Where hoses and cables pass the wall of a training arm's 356 mm tube, a frame is wanted round each pair of holes, to protect the paint round their rubber bushes while lines are drawn through. The two holes lie side by side round the tube, 30 mm either side of the centre, and each bush has a collar 31 mm across and 3 mm high. Tapped M6 holes are ready in the tube 20° either side of the centre, on the same circumference; the frame carries no load, works indoors, and four are needed a year.

The frame only covers the tube round the bushes, so thin sheet will do. I cut it by laser from 2 mm 5052, which rolls without cracking, and roll it to the tube's 178 mm radius so that it lies flat all round.

One window serves both bushes. It spans 32° of the tube and 34 mm along it: the collars reach just under 15° from the centre and are 31 mm across, so they stay clear. The plate itself spans 48° and 60 mm. Each 6.6 mm screw hole then has about 9 mm of metal on both sides, toward the window and toward the end.

Paint is enough indoors.

The part in FreeCAD (millimetres):

```python
"""Entry plate."""

import math
import FreeCAD as App
import Part
from FreeCAD import Vector

CLEARANCE = {3: 3.4, 4: 4.5, 5: 5.5, 6: 6.6, 8: 9, 10: 11, 12: 13.5, 16: 17.5, 20: 22, 30: 33}

UPPER_BOOM_D = 356
ENTRY_PLATE, ENTRY_WINDOW, ENTRY_SCREW_ANGLE = (48, 60, 2), (32, 34), 20  # degrees round the boom, length along it


def polar(r, angle, z=0):
    return Vector(r * math.cos(math.radians(angle)), r * math.sin(math.radians(angle)), z)


def sector(r, angle, length):
    """A slice of a cylinder about z, centred on the x axis."""
    slice_ = Part.makeCylinder(r, length, Vector(0, 0, -length / 2), Vector(0, 0, 1), angle)
    return slice_.rotated(Vector(0, 0, 0), Vector(0, 0, 1), -angle / 2)


def clear(points, m, through):
    """Clearance holes for screws M m, from points on a round face about z."""
    return [Part.makeCylinder(CLEARANCE[m] / 2, through, p, Vector(-p.x, -p.y, 0)) for p in points]


def entry_screws(r):
    return [polar(r, side * ENTRY_SCREW_ANGLE) for side in (1, -1)]


def entry_plate(d):
    """It frames the lines where they pass a boom's wall. Its origin lies on the boom's axis."""
    r, (angle, length, t), (window_angle, window_l) = d / 2, ENTRY_PLATE, ENTRY_WINDOW
    plate = sector(r + t, angle, length).cut(sector(r, angle, length))
    plate = plate.cut(sector(2 * r, window_angle, window_l))
    for hole in clear(entry_screws(r + t), 6, 2 * t):
        plate = plate.cut(hole)
    return plate.removeSplitter()


result = entry_plate(UPPER_BOOM_D)
Part.show(result)
```
